Two presence sensors and their leads lie open on a moving shuttle, right where the operator's hands load parts. Design a cover for them, 20 a year.

Datum is the top of the shuttle plate, on its centreline, with y counted toward the operator. The plate is 180 mm wide and ends at y = 115. A nest wall stands at y = 25. Between them is a sensor block 152 mm wide and 18 mm high, from y = 32 to 80; the sensors reach y = 83. Two spacers, 22 mm high with M4 threads on top, stand at x = ±80, y = 108.

The leads leave sideways at y = 96, 9.5 mm above the plate, through a grommet made for a 10 mm hole. They go left in one lane and right in the other. Hands will press on the cover. It must come off with the sensors in place.

A shallow lid open at both ends is enough, since the nest closes the back. I fold it from 1.5 mm 5052 sheet, which bends without cracking. At 20 a year, laser and brake need no tool.

It is 180 mm wide, flush with the plate, and runs from y = 26 to 115, 1 mm clear of the nest. The top rests on the spacers at 22 mm, 4 mm above the sensor block.

Two screws at the front hold it, so it lifts off with the sensors in place. Their leads stay threaded through its side and need some slack. The rear is free, but the sides come down to 0.5 mm above the plate. A hand that presses there closes the gap and the plate takes the load.

Both sides have a 10 mm hole for the grommet, so one cover serves either lane. About 4 mm of sheet is left below the hole.

The part in FreeCAD (millimetres):

```python
"""Shuttle cover."""

import FreeCAD as App
import Part
from FreeCAD import Vector

CLEAR = {3: 3.4, 4: 4.5, 5: 5.5, 6: 6.6, 8: 9}
PLATE_X = 90
HOOD_T, HOOD_Y, HOOD_RISE, HOOD_SIDE, HOOD_HOLE, HOOD_HOLE_AT = 1.5, (26, 115), 22, 23, 10, (96, 9.5)


def both(x, y):
    return [(-x, y), (x, y)]


HOOD_BOLTS = both(80, 108)


def rounded_block(width, z0, z1, r):
    """A block over the length of the hood, its two long top edges rounded."""
    y0, y1 = HOOD_Y
    block = Part.makeBox(width, y1 - y0, z1 - z0, Vector(-width / 2, y0, z0))
    edges = [e for e in block.Edges
             if abs(e.CenterOfMass.z - z1) < 0.01 and abs(e.CenterOfMass.y - (y0 + y1) / 2) < 0.01]
    return block.makeFillet(r, edges)


def channel(width, height, t):
    """A bent sheet: radius t at the inner corners, 2 t at the outer ones beside them."""
    top = HOOD_RISE + t
    outer = rounded_block(width, top - height, top, 2 * t)
    inner = rounded_block(width - 2 * t, top - height, top - t, t)
    return outer.cut(inner)


piece = channel(2 * PLATE_X, HOOD_SIDE, HOOD_T)
holes = [Part.makeCylinder(CLEAR[4] / 2, HOOD_T, Vector(x, y, HOOD_RISE)) for x, y in HOOD_BOLTS]
holes.append(Part.makeCylinder(HOOD_HOLE / 2, 2 * PLATE_X, Vector(-PLATE_X, *HOOD_HOLE_AT), Vector(1, 0, 0)))

result = piece.cut(holes)
Part.show(result)
```
